This piece joins the two side plates of a mower's idler fork to the bar that slides to tension the track. With the centre of the bar's front end as datum, that end is 54 mm wide and 28.6 mm high and meets the piece's rear face; the side plates' inner faces stand 52.15 mm to either side. The idler's axle lies 177 mm ahead and 81 mm below, and is pulled rearward by the track with 6.1 kN, 13° upward. A fixed plate edge below the bar stands 30 mm behind the datum, the fork slides back by up to 22 mm, and a tie bar's top lies 97 mm below the datum. It works in mud; 600 a year.

The pull arrives at both ends and leaves in the middle, so this is a short, thick beam. I use a plain rectangle of 12.7 mm S235, laser-cut to 104.3 × 76 mm. It fits between the side plates, and its ends offer them 76 mm of weld each.

From the sliding bar's edge to the middle of a side plate is 28 mm, so half the pull bends the plate with 3,050 × 28 = 85 N m. Over 76 mm of height that gives 42 MPa. The low axle also twists each half with about 65 N m, or 18 MPa of shear. Together they make about 52 MPa.

The plate stands only 19 mm above the bar's centre but reaches 57 mm below it, towards the axle. That still leaves 40 mm to the tie bar.

The part in FreeCAD (millimetres):

```python
"""Fork bridge. x runs across, y up and z forward from the rear face; the origin lies 0.76 mm above the centre of the sliding bar's end."""

import FreeCAD as App
import Part
from FreeCAD import Vector

PLATE = 6.35
HEAVY = 12.7
CHANNEL_TOP = 179
GUIDE = (63.5, 38.1)
GUIDE_Z = CHANNEL_TOP + GUIDE[1] / 2
FORK_WIDE, FORK_Y = 117, -200
FORK_CHEEK = [(FORK_Y + 8, 218), (-250, 218), (-345, 160), (-408, 150), (-408, 75), (-350, 62), (-262, 120), (FORK_Y + 8, 130)]

width = FORK_WIDE - 2 * PLATE
top = FORK_CHEEK[0][1] - GUIDE_Z - 2

result = Part.makeBox(width, 76, HEAVY, Vector(-width / 2, top - 76, 0))
Part.show(result)
```
